In a robot arm, this link carries the push and pull of a shoulder crank to the forearm's tail, up to 69 kN along the line between two parallel pins 1,220 mm apart. Measured from the face that each pin is screwed to, the link must house a 72 mm lip seal at 21 to 29 mm and a bearing pair of 80 mm outside diameter at 31 to 71 mm, and end at 77 mm under a 110 mm cap with a 6.3 mm spigot, 0.3 mm of it to clamp the bearing, and four M5 screws on a 96 mm circle; the pin's own flange fills the first 17 mm. When the arm is stretched, a drum of 178 mm radius stands in the link's way, up to 36 mm from the pins' faces, and beside it the crank's own disc of 150 mm radius, at 42 to 89 mm; their common centre lies 551 mm along from the crank's pin and 148 mm below the pin line, and we build 500 arms a year.

A straight link is impossible: the pin line itself passes inside the drum, 148 mm from a centre with a 178 mm radius, and a bar set over beside the drum would meet the crank's disc, whose radius is 150 mm. I bow the link upward, so that its lower edge runs 64 mm above the line and clears the drum by about 34 mm.

The bow turns the 69 kN into bending, with the section's middle 136 mm off the line: 9.4 kN m. An I section suits that. It is 144 mm deep and 54 mm wide, with 16 mm flanges and an 18 mm web. Bending adds 73 MPa and direct load 18, about 92 MPa together, which is modest for ductile iron. One cross rib stands at mid-length.

Sand casting flat gives the bow and all four pockets without cores. The eyes are 58 mm wide, leaving 2 mm to the pin's flange. Both are bored from the cap's side in one set-up, which keeps the two axes parallel.

The model, in build123d:

```python
"""Drive link. X runs from the crank's pin to the forearm's, Z toward the bow and Y toward the caps; Y = 0 is the link's middle, 48 mm from the face that each pin is screwed to."""

import math
from collections import defaultdict, namedtuple
from functools import cache
from build123d import *

LOWER_L = 1220
DRAFT = 1.2
STOCK, BLEND, LEAD = 3, 3, 0.8  # machining stock, fillet round a pad, lead-in chamfer
EDGE_BREAK = 0.4
GRIP = 0.025
NOSE_ANGLE = 30
PITCH = {3: 0.5, 4: 0.7, 5: 0.8, 6: 1, 8: 1.25, 10: 1.5, 12: 1.75, 16: 2, 20: 2.5}
TAP_DRILL = {3: 2.5, 4: 3.3, 5: 4.2, 6: 5, 8: 6.8, 10: 8.5, 12: 10.2, 16: 14, 20: 17.5}


class Pivot(namedtuple("Pivot", "journal seat width shoulder seal flange flange_t screw circle nut nut_t eye cap cap_circle")):
    """An overhung pin in a matched pair of tapered rollers. Heights count from the face that the pin is screwed to."""

    thread = property(lambda p: p.journal)
    eye_from = property(lambda p: p.flange_t + 2)
    rollers_from = property(lambda p: p.eye_from + 12)
    rollers_to = property(lambda p: p.rollers_from + p.width)
    eye_to = property(lambda p: p.rollers_to + 6)
    eye_t = property(lambda p: p.eye_to - p.eye_from)
    eye_middle = property(lambda p: p.eye_from + p.eye_t / 2)


LINK_PIVOT = Pivot(50, 80, 40, 58, 72, 116, 17, 10, 90, 68, 13.4, 130, 110, 96)  # 32010 X/DF, GUK 10
Boss = namedtuple("Boss", "x y r")
Cut = namedtuple("Cut", "kind at d depth inner pitch", defaults=(0, 0, 0))
Casting = namedtuple("Casting", "skin rooms raw")


def polar(r, angle):
    return r * math.cos(math.radians(angle)), r * math.sin(math.radians(angle))


def side(x, y, z, way):
    """A face that looks along Y."""
    return Plane((x, y, z), x_dir=(1, 0, 0), z_dir=(0, way, 0))


def level(x=0, y=0, z=0, way=1):
    """A face that looks up or down."""
    return Plane((x, y, z), x_dir=(1, 0, 0), z_dir=(0, 0, way))


def spots(face, points):
    return [Plane(face.from_local_coords((x, y, 0)), x_dir=face.x_dir, z_dir=face.z_dir) for x, y in points]


def circle_of(face, d, count, half_step=True):
    return spots(face, [polar(d / 2, 360 * (k + half_step / 2) / count) for k in range(count)])


def outline(points):
    """A sketch of lines and tangent arcs, counter-clockwise: corners (x, y, fillet), and bosses that it wraps."""
    centres = [Vector(p[0], p[1]) for p in points]
    radii = [p.r if isinstance(p, Boss) else 0 for p in points]
    runs = []
    for k in range(len(points)):
        span = centres[k] - centres[k - 1]
        way = span.normalized().rotate(Axis.Z, -math.degrees(math.asin((radii[k] - radii[k - 1]) / span.length)))
        out = Vector(way.Y, -way.X)
        runs.append((centres[k - 1] + out * radii[k - 1], centres[k] + out * radii[k], way))
    turns = []
    for point, (_, a, into), (b, _, onward) in zip(points, runs, runs[1:] + runs[:1]):
        if not isinstance(point, Boss) and len(point) > 2:
            back = point[2] * math.tan(math.radians(into.get_angle(onward)) / 2)
            a, b = a - into * back, b + onward * back
        turns.append((a, into, b))
    edges = []
    for (_, _, start), (a, into, b) in zip(turns[-1:] + turns, turns):
        if (a - start).length > 1e-6:
            edges.append(Edge.make_line(start, a))
        if (b - a).length > 1e-6:
            edges.append(Edge.make_tangent_arc(a, into, b))
    return Face(Wire(edges))


def disc(r, x=0, y=0):
    return Face(Wire.make_circle(r, level(x, y)))


def tapered(sketch, start, end, edge=0, plane=Plane.XY, draft=DRAFT):
    """A sketch drawn out with foundry draft from one offset of the plane to another, its far edge rounded."""
    way = plane.z_dir * math.copysign(1, end - start)
    root = Plane(plane.offset(start).origin, z_dir=way)
    body = Solid.extrude(plane.offset(start) * sketch, way * abs(end - start))
    body = body.draft([f for f in body.faces() if abs(f.normal_at().dot(way)) < 0.5], root, draft)
    return body.fillet(edge, body.faces().sort_by(Axis((0, 0, 0), way))[-1].edges()) if edge else body


def drafted(sketch, y0, y1, edge=0):
    """A side view drawn out with draft from y0 to y1."""
    return tapered(sketch, -y0, -y1, edge, Plane.XZ)


def parted(sketch, y0, parting, y1, edge=0):
    """A side view drawn out with draft to both sides of the parting."""
    return drafted(sketch, parting, y0, edge).fuse(drafted(sketch, parting, y1, edge))


def creases(body, convex):
    """The sharp outside or inside edges of a body."""
    beside = defaultdict(list)
    for face in body.faces():
        for edge in face.edges():
            beside[edge].append(face)
    found = []
    for edge, faces in beside.items():
        if len(faces) == 2 and edge.length > 0.01:
            middle = edge @ 0.5
            a, b = (face.normal_at(middle) for face in faces)
            if a.get_angle(b) > 20 and body.is_inside(middle + (a - b).normalized() * 0.2) != convex:
                found.append(edge)
    return found


def revolved(points):
    """A body of revolution about Z from its half section (diameter, z)."""
    return Solid.revolve(Face(Wire.make_polygon([(d / 2, 0, z) for d, z in points])), 360, Axis.Z)


def tube(outer, inner, z0, z1):
    return revolved([(inner, z0), (outer, z0), (outer, z1), (inner, z1)])


def faced(face, d, island=0, stock=STOCK + 1):
    return [Cut("face", face, d, stock, island)]


def bored(face, *steps):
    """Seats in line, (diameter, depth from the face) from the widest down, each with its lead-in."""
    tops = [0] + [depth for _, depth in steps]
    return [Cut("bore", face.offset(-top), d, depth - top) for top, (d, depth) in zip(tops, steps)]


def rimmed(face, r, rise):
    """The chamfer round a faced pad that is cast with draft from this radius, so far below its face."""
    return [Cut("rim", face, round(2 * (r - rise * math.tan(math.radians(DRAFT))), 1), EDGE_BREAK)]


def tapped(faces, d, depth, pitch=None):
    return [Cut("tap", face, d, depth, pitch=pitch or PITCH[d]) for face in faces]


def drill_point(d):
    return d / 2 / math.tan(math.radians(59))


def pilot_hole(cut):
    """Diameter and depth of the drill that goes before a tap or a reamer."""
    if cut.kind == "tap":
        return TAP_DRILL[cut.d] if cut.pitch == PITCH[cut.d] else cut.d - cut.pitch, cut.depth + 3 * cut.pitch
    return (cut.d - 0.2, cut.depth + 2) if cut.kind == "ream" else (cut.d, cut.depth)


def machine(cuts):
    """Takes the machined features out of the part being built."""
    tools = []
    for cut in cuts:
        d, depth, above = cut.d, cut.depth, STOCK + 1
        if cut.kind == "face":
            tool = tube(d, cut.inner, 0, depth)
        elif cut.kind == "nose":
            tool = revolved([(d, -depth), (d + 1, -depth), (d + 1, 0), (d - 2 * depth * math.tan(math.radians(NOSE_ANGLE)), 0)])
        elif cut.kind == "rim":
            tool = revolved([(d + depth, -1.5 * depth), (d + depth, depth), (d - 4 * depth, depth)])
        elif cut.kind == "mouth":
            tool = revolved([(0, -2 * depth), (d - 2 * depth, -2 * depth), (d + 2 * depth, 0), (0, 0)])
        elif cut.kind == "bore":
            tool = revolved([(0, -depth), (d, -depth), (d, -LEAD), (d + 2 * LEAD, 0), (0, 0)])
        elif cut.kind == "sink":
            tool = tube(d, 0, -depth, above)
        else:
            core, floor = pilot_hole(cut)
            step = [(core, -depth), (d, -depth)] if core < d else []
            tool = revolved([(0, -floor - drill_point(core)), (core, -floor), *step, (d, above), (0, above)])
        tools.append(cut.at * tool)
    add(tools, mode=Mode.SUBTRACT)


def eye_seat(face, pivot):
    """Seats for rollers and seal, and the cap's threads, all from the cap's side."""
    return (bored(face, (pivot.seat - GRIP, pivot.eye_to - pivot.rollers_from), (pivot.seal, pivot.eye_t + 0.5))
            + tapped(circle_of(face, pivot.cap_circle, 4), 5, 13))


def cast_eye(face, pivot, r):
    back = Plane(face.offset(-pivot.eye_t).origin, x_dir=face.x_dir, z_dir=-face.z_dir)
    return faced(face, pivot.eye + 4) + rimmed(face, r, pivot.eye_t / 2) + eye_seat(face, pivot) + faced(back, pivot.eye + 4) + rimmed(back, r, pivot.eye_t / 2)


def cored(skin, *rooms):
    return Casting(skin, rooms, skin.cut(*rooms) if rooms else skin)


LINK_PAD_R = LINK_PIVOT.eye / 2 - 7
LINK_W, LINK_WEB = LINK_PIVOT.eye_t - 4, (80, 192)  # across the flanges; the web between them, above the line of the eyes
LINK_CUTS = [cut for x in (0, LOWER_L) for cut in cast_eye(side(x, LINK_PIVOT.eye_t / 2, 0, 1), LINK_PIVOT, LINK_PAD_R)]


@cache
def drive_link_casting():
    """An I section, bowed to pass over the shoulder, with one cross rib."""
    half, middle, r = LINK_PIVOT.eye_t / 2, LOWER_L / 2, LINK_PIVOT.eye / 2
    profile = outline([Boss(0, 0, r), (285, 64, 220), (LOWER_L - 285, 64, 220), Boss(LOWER_L, 0, r), (LOWER_L - 255, 208, 280), (255, 208, 280)])
    low, high = LINK_WEB
    panel = outline([(84, -12, 12), (281, low, 236), (middle - 9, low, 12), (middle - 9, high, 12), (259, high, 264), (44, 76, 12)])
    with BuildPart() as skin:
        add(parted(profile, -LINK_W / 2, 0, LINK_W / 2, 5))
        add([parted(disc(LINK_PAD_R, x), -half - STOCK, 0, half + STOCK) for x in (0, LOWER_L)])
        for way in (-1, 1):
            pocket = drafted(panel, way * half, way * 9, 8)
            add([pocket, pocket.mirror(Plane.YZ.offset(middle))], mode=Mode.SUBTRACT)
        fillet(creases(skin.part, convex=False), BLEND)
    return cored(skin.part)


casting = drive_link_casting()
cuts = LINK_CUTS

with BuildPart() as piece:
    add(casting.raw)
    machine(cuts)

result = piece.part
```
